Background: a silicone pad covers the button and charging port in a toy car's side panel. A hidden piece between panel and circuit board must keep it in place. Lengths x are from the axle, nose toward -x; heights from the seam; depths from the car's middle plane.

- Clamp the pad's flange (x = -26.4 to -21.7, 16.4 high, 1.1 thick) against the panel's back at depth 19.1, squeezing it by 0.1 mm.
- Locate on panel pegs, 1.3 mm, at x = -23.7, heights ±6.3, ending at depth 17.0.
- Be held by the board alone: its face is at depth 13.2, from x = -40 to -25.
- Stop the pad's free front end, radius 6.15 about x = -34, from being pushed in.
- Steady the USB-C shell, 8.94 x 3.26, upright at x = -35.
- Clear the switch at x = -29.1: body top at depth 16.7, plunger 3.5 across. Pass lamp light at height -4.6 there.
- Clear board bosses 3.8 across at x = -32.4, heights ±9.2.
- 200,000 a year.

A plate with legs does all of this, moulded in ABS in a two-plate tool, since every hole runs in the same direction. The plate is 1.1 mm thick and its face lies at depth 18.1. That leaves 1.0 mm for the 1.1 mm flange.

Four legs, 1.8 mm across, reach 3.8 mm back to the board. When the board is fixed it presses the plate home, so the retainer needs no screws.

At the front a half ring rises 1.0 mm to bear on the panel. Its inner radius of 5.35 mm reaches 0.8 mm under the pad's edge, which stops the free end from sinking.

The USB slot is 0.3 mm larger than the shell and chamfered where the shell enters, so it guides the socket and then braces it sideways. The plunger has a 4.3 mm hole and the lamps a slot of 3.6 x 1.6 mm.

CAD program (FreeCAD, mm):

```python
"""Pad retainer. The floor behind the pad: the side board presses it on the pad's flange, and it braces the USB socket.

The solid's z is the depth from the car's middle plane, and its y the height from the seam.
Names keep the car's own axes: FLANK_Y and SIDE_Y are depths; LAMP_Z and the z of legs and anchors are heights.
"""

import math
import FreeCAD as App
import Part
from FreeCAD import Vector

DRAFT = 0.6
LEAD_IN = 0.3
FLANK_Y = 20.4
PANEL_T = 1.3
PANEL_BACK = FLANK_Y - PANEL_T
PAD_X = -31.3
PAD_SPAN = 5.4
PAD_R = 6.15
KEY_X = -29.1
USB_X = -35
LAMP_Z = -4.6
FLANGE_FROM_X, FLANGE_TO_X, FLANGE_W, FLANGE_T, FLANGE_SQUEEZE = -26.4, -21.7, 16.4, 1.1, 0.1
ANCHOR_D, ANCHORS = 1.4, [(-23.7, side * 6.3) for side in (-1, 1)]
RETAINER_R, RETAINER_T, RETAINER_LEG_D = 7.1, 1.1, 1.8
RETAINER_FACE = PANEL_BACK - FLANGE_T + FLANGE_SQUEEZE
RETAINER_LEGS = [(x, side * z) for x, z in ((-35.2, 5.9), (-26.2, 7)) for side in (-1, 1)]
SIDE_Y = 13.2
USB_W = 8.94
USB_T = 3.26
SWITCH_BUTTON_D = 3.5


def lean(height, angle=DRAFT):
    return abs(height) * math.tan(math.radians(angle))


def post(x, y, d, root, tip, angle=DRAFT):
    """A drafted boss or cored hole along z, d across at its tip."""
    radii = (d / 2 + lean(tip - root, angle), d / 2)
    low, high = radii if tip > root else radii[::-1]
    return Part.makeCone(low, high, abs(tip - root), Vector(x, y, min(root, tip)))


def bore(x, y, d, mouth, end, lead_in=0.0):
    """A plain hole along z, with a chamfer at its mouth."""
    hole = Part.makeCylinder(d / 2, abs(end - mouth), Vector(x, y, min(mouth, end)))
    if lead_in:
        hole = hole.fuse(post(x, y, d, mouth, mouth + math.copysign(lead_in, end - mouth), 45))
    return hole


def slot_wire(length, width, z):
    """A round-ended outline along x, centred on the z axis."""
    r, a = width / 2, (length - width) / 2
    up = Vector(0, 0, 1)
    return Part.Wire([
        Part.makeLine(Vector(-a, -r, z), Vector(a, -r, z)),
        Part.makeCircle(r, Vector(a, 0, z), up, -90, 90),
        Part.makeLine(Vector(a, r, z), Vector(-a, r, z)),
        Part.makeCircle(r, Vector(-a, 0, z), up, 90, 270),
    ])


def oval(x, y, length, width, root, tip, turn=0, angle=DRAFT):
    """A drafted round-ended pad or slot along z, with these sizes at its tip."""
    more = 2 * lean(tip - root, angle)
    foot = slot_wire(length + more, width + more, root)
    solid = Part.makeLoft([foot, slot_wire(length, width, tip)], True, True)
    solid.rotate(Vector(0, 0, 0), Vector(0, 0, 1), turn)
    solid.translate(Vector(x, y, 0))
    return solid


front, back = PAD_X - PAD_SPAN / 2, RETAINER_FACE - RETAINER_T

corners = [
    Vector(front, -RETAINER_R, back),
    Vector(FLANGE_FROM_X, -RETAINER_R, back),
    Vector(FLANGE_FROM_X, RETAINER_R, back),
    Vector(front, RETAINER_R, back),
]
round_end = Part.Arc(corners[3], Vector(front - RETAINER_R, 0, back), corners[0]).toShape()
outline = Part.Wire(Part.makePolygon(corners).Edges + [round_end])
plate = Part.Face(outline).extrude(Vector(0, 0, RETAINER_T))

flange = Part.makeBox(FLANGE_TO_X - FLANGE_FROM_X + 1.2, FLANGE_W, RETAINER_T,
                      Vector(FLANGE_FROM_X - 1.2, -FLANGE_W / 2, back))
flange = flange.makeFillet(0.8, [e for e in flange.Edges if e.BoundBox.ZLength > RETAINER_T / 2])

# bears on the panel, and seats the flap's tip
rim_t = PANEL_BACK - RETAINER_FACE
rim = Part.makeCylinder(RETAINER_R, rim_t, Vector(front, 0, RETAINER_FACE))
rim = rim.cut(Part.makeCylinder(PAD_R - 0.8, rim_t + 2, Vector(front, 0, RETAINER_FACE - 1)))
rim = rim.common(Part.makeBox(20, 40, rim_t + 2, Vector(USB_X - 20, -20, RETAINER_FACE - 1)))

legs = [post(x, z, RETAINER_LEG_D, back, SIDE_Y) for x, z in RETAINER_LEGS]
retainer = plate.multiFuse([flange, rim] + legs).removeSplitter()

holes = [
    oval(USB_X, 0, USB_W + 0.3, USB_T + 0.3, back, RETAINER_FACE, turn=90),
    oval(USB_X, 0, USB_W + 0.3, USB_T + 0.3, back, back + LEAD_IN, turn=90, angle=45),
    oval(KEY_X, LAMP_Z, 3.6, 1.6, back, RETAINER_FACE),  # lets the lamps glow through the pad
    bore(KEY_X, 0, SWITCH_BUTTON_D + 0.8, back, RETAINER_FACE),
]
for x, z in ANCHORS:
    holes.append(bore(x, z, ANCHOR_D + 0.05, RETAINER_FACE, back, LEAD_IN))
for hole in holes:
    retainer = retainer.cut(hole)

result = retainer.removeSplitter()
Part.show(result)
```
